Here's the shank of a hand lever with a latch inside it. Distances run along the lever from its pivot.

It stands in a 10.2 mm hole, bevelled 2.5 mm from below for a weld, through the 4 mm web of a fork, whose outer face is at 52 mm. A 2 mm finger disc with an 11 mm hole rests flat on that face and slides up 6 mm, so nothing may stand proud there. The disc lifts a 2.5 mm cross pin, resting at 55.25 mm, which is fixed in a latch bolt 5.8 mm across that reaches from 42 to 64 mm. A spring of 5.4 mm diameter, 18 mm long as fitted, pushes the bolt back.

A plastic grip starts at 84 mm, with an M10 thread 20 mm deep and a drilled hole with a conical floor 26 to 28.5 mm deep. It must not unscrew in use. Hands pull with up to 250 N at 108 mm, square to the cross pin. Washed often. 60 needed yearly.

The rod has to be hollow and still take the bending. At the web, 250 N × 56 mm is 14 N·m. A 10 mm rod with a 6 mm bore sees about 164 MPa, under 304's 210. It is turned from bright bar and welded into the fork from below, so the outer face stays flat for the disc.

The bore runs to 82 mm, which gives the spring its 18 mm and ends just short of the M10 thread, so the threaded part stays solid. It is opened to its final 6 mm after welding, because heat would pinch the bolt.

A 3 mm slot lets the cross pin rise 6 mm. It lies on the rod's neutral axis, where it costs about 2% of the stiffness.

Past the thread the rod narrows to a 7.5 mm point with a cone. The grip is screwed tight until that cone seats in the floor of its hole, which keeps it from working loose.

The model, in build123d:

```python
"""Lever rod. Welded into the yoke from below and dressed flush, so that the guard lies flat; the slots for the latch pin lie on its neutral axis."""

from build123d import *

LEAD = 0.5  # lead-in chamfer
YOKE_T = 4
YOKE_L = 52
GUARD_T = 2
ROD_D = 10
LATCH_STROKE = 6
LATCH_BORE = 6
LATCH_BORE_END = 82
LATCH_SLOT_W = 3
LATCH_PIN_D = 2.5
GRIP_START = 84
GRIP_THREAD = 20
GRIP_CORE = 8.5
GRIP_HOLE = 26
GRIP_CONE = 2.5
ROD_POINT_D, ROD_POINT_FLAT = 7.5, 3  # the rod ends in a dog point, and the grip is screwed tight onto its cone
LATCH_PIN_Z = YOKE_L + GUARD_T + LATCH_PIN_D / 2
LATCH_SLOT = (LATCH_PIN_Z - LEAD, LATCH_PIN_Z + LATCH_STROKE - (LATCH_SLOT_W - LATCH_PIN_D) / 2)


def outline(corners, plane=Plane.XY):
    """A sketch through corners (x, y) or (x, y, radius)."""
    with BuildSketch(plane) as sketch:
        with BuildLine():
            Polyline(*[c[:2] for c in corners], close=True)
        make_face()
        for x, y, radius in (c for c in corners if len(c) == 3):
            fillet(sketch.vertices().sort_by_distance((x, y, 0))[0], radius)
    return sketch.sketch


def rod_profile(d, z0, z1, lead=LEAD):
    return [(0, z0), (d / 2 - lead, z0), (d / 2, z0 + lead), (d / 2, z1 - lead), (d / 2 - lead, z1), (0, z1)]


def lever_rod_profile():
    """The point's cone lies in that of the grip's drilled hole."""
    r, thread_end, apex = ROD_POINT_D / 2, GRIP_START + GRIP_THREAD, GRIP_START + GRIP_HOLE + GRIP_CONE
    rim, flat = ((d / 2, apex - GRIP_CONE * d / GRIP_CORE) for d in (ROD_POINT_D, ROD_POINT_FLAT))
    return [*rod_profile(ROD_D, YOKE_L - YOKE_T, thread_end, 0.8)[:3], (ROD_D / 2, thread_end - (ROD_D / 2 - r)), (r, thread_end), rim, flat, (0, flat[1])]


with BuildPart() as rod:
    revolve(outline(lever_rod_profile(), Plane.XZ), Axis.Z)
    revolve(outline([(0, 0), (LATCH_BORE / 2, 0), (LATCH_BORE / 2, LATCH_BORE_END), (0, LATCH_BORE_END + 0.3 * LATCH_BORE)], Plane.XZ), Axis.Z, mode=Mode.SUBTRACT)
    with BuildSketch(Plane.XZ):
        SlotCenterPoint((0, sum(LATCH_SLOT) / 2), (0, LATCH_SLOT[1]), LATCH_SLOT_W)
    extrude(amount=ROD_D, both=True, mode=Mode.SUBTRACT)

result = rod.part
```
